Each finger segment of a sensor-carrying hand has a hard cover over its inner link. Datum for the long one: near end z 0, back face y 0, centre x 0.

- Next shell starts at z 29.5; the one before ends at z −4.5 or −7. Joints fold to 90°.
- A straight finger rests on back stops: the neighbours' are 5.8 wide, 0.25 below the back, and end at z −2.25 and 27.25.
- Inside: boards and hinge strips up to y 1.3, link plate 9.6 wide.
- Cross bar 5.6 × 2.5 at z 12.5, from y 5.1, pins cover to link.
- Rubber studs, necks 4 × 1.8, heads 4.6 × 2.4, grip a lip 0.7 thick: crosswise at z 2.5 and 22.5, lengthwise at x ±1.9, z 12.5. Sensors 7 wide lie flat on the back.
- Load: 1 N pushing the fingertip back, 76 mm from a joint whose strip is neutral at y 2.45.
- 80,000 a year.

The sensors settle the section: a flat back 7.6 mm wide, round shoulders, and sides that flare by 12° toward an open palm side. The cover therefore drops over its link from the back. I mould it in black ABS, 25 mm long and 1.3 mm thick, with two slides for the side windows.

From 4.4 mm below the back both ends slant at 45°, so two neighbours can fold to a right angle. A spur at each end runs 2.25 mm into the gap and meets its neighbour's. The push on the fingertip gives 76 N mm and the strip adds 11, over a lever of about 1.45 mm, or 60 N. The spur's rounded end leaves 3.5 mm² to bear it: some 17 MPa.

Stud holes are 4 × 1.8 mm through the 0.7 mm lip and widen inside to 5 × 2.8 mm for the heads. The windows are 0.04 mm tighter than the bar, which then sits without rattle.

The part in CadQuery (millimetres):

```python
"""Long shell."""

import math
import cadquery as cq

DRAFT = 1
PLAY = 0.2
SKIN = 1.3  # wall of the segment shells
SEGMENT_FORM = (3.8, 7.3, 0.9, 2)
FLARE, BLANK_DEPTH = 12, 17  # the sides lean out, and are cut to their outline from this depth
GAP = 4.5
SEGMENTS = {"long": (25, 13, 6), "medium": (22.5, 13, 4), "short": (19, 11.7, 4)}  # length, depth, radius
SLANT = 45  # of their ends
WINDOW_L = 5.6
WINDOW_H = 2.5
KEYS = {"segment": (5.1, 9.6), "tip": (4.3, 8.4)}  # the gold keys in the windows: depth of their tops, half their length
KEY_GRIP = 0.04
HEEL = 4.4  # where a shell's end begins to slant
SPUR_W, SPUR_DROP, SPUR_R = 5.8, 0.25, 0.5  # under each strain sensor the spurs of two shells meet when the hinge is straight: its back stop
PAD_AT = 2.5
STUD_W = 1.8
STUD_L = 4
STUD_LIP = 0.7
STUD_BARB = 0.3
STUD_X = 1.9


def tan(degrees):
    return math.tan(math.radians(degrees))


def across(points, width):
    """An outline in y and z, drawn out to both sides."""
    return cq.Workplane("YZ", origin=(-width / 2, 0, 0)).polyline(points).close().extrude(width)


def segment_body(length, inset=0.0):
    """The outside of a segment shell or, with an inset, its channel; both run past its ends."""
    # A flat back, two facets, round shoulders and flared sides.
    crown, shoulder, drop, radius = SEGMENT_FORM
    half = [(crown, 0), (shoulder, drop), (shoulder + (BLANK_DEPTH - drop) * tan(FLARE), BLANK_DEPTH)]
    section = (
        cq.Workplane("XY", origin=(0, 0, -2 - inset))
        .polyline(half + [(-x, y) for x, y in reversed(half)])
        .close()
    )
    if inset:
        section = section.offset2D(-inset, "intersection")
    body = section.extrude(length + 4 + 2 * inset)
    return body.edges("|Z").edges(">>Y[1]").fillet(radius - inset)


def key_way(kind, at):
    """The way of a gold key: through the two windows in a shell's sides, and through its link."""
    top = KEYS[kind][0]
    return cq.Workplane("XY").box(60, WINDOW_H - KEY_GRIP, WINDOW_L - KEY_GRIP).translate((0, top + WINDOW_H / 2, at))


def stud_holes(places, angle=0):
    """Each is widened from within, for the stud's head."""
    grow = STUD_BARB + PLAY
    neck = (
        cq.Workplane("XZ", origin=(0, -1, 0))
        .pushPoints(places)
        .slot2D(STUD_L, STUD_W, angle)
        .extrude(-(STUD_LIP + 1))
    )
    head = (
        cq.Workplane("XZ", origin=(0, STUD_LIP, 0))
        .pushPoints(places)
        .slot2D(STUD_L + 2 * grow, STUD_W + 2 * grow, angle)
        .extrude(-(SKIN + 0.3 - STUD_LIP))
    )
    return neck.union(head)


def spur(at, tip):
    root = at + math.copysign(0.5, at - tip)
    return (
        across([(0, root), (0, at), (SPUR_DROP, tip), (SKIN, tip), (SKIN, root)], SPUR_W)
        .edges(cq.selectors.NearestToPointSelector((0, SPUR_DROP, tip)))
        .fillet(SPUR_R)
    )


def shell_spurs(length):
    return [(0, -GAP / 2), (length, length + GAP / 2)]


def shell_side(size):
    """A segment shell's outline from the side: the slanted ends let neighbours fold together."""
    length, depth, radius = SEGMENTS[size]
    lean = HEEL * tan(DRAFT)
    far = [(depth, length - lean - (depth - HEEL) * tan(SLANT)), (HEEL, length - lean), (-1, length + tan(DRAFT))]
    near = [(y, length - z) for y, z in reversed(far)]
    return (
        across(near + far, 30)
        .edges("|X").edges(">>Y[1]").fillet(3)
        .edges("|X").edges(">Y").fillet(radius)
    )


size = "long"

length = SEGMENTS[size][0]
shell = segment_body(length).cut(segment_body(length, SKIN)).intersect(shell_side(size))
for ends in shell_spurs(length):
    shell = shell.union(spur(*ends))
shell = shell.cut(key_way("segment", length / 2))

# one stud across the back for each electrode, and two along it for a touch patch
shell = shell.cut(stud_holes([(0, PAD_AT), (0, length - PAD_AT)]))
shell = shell.cut(stud_holes([(-STUD_X, length / 2), (STUD_X, length / 2)], 90))

result = shell
```
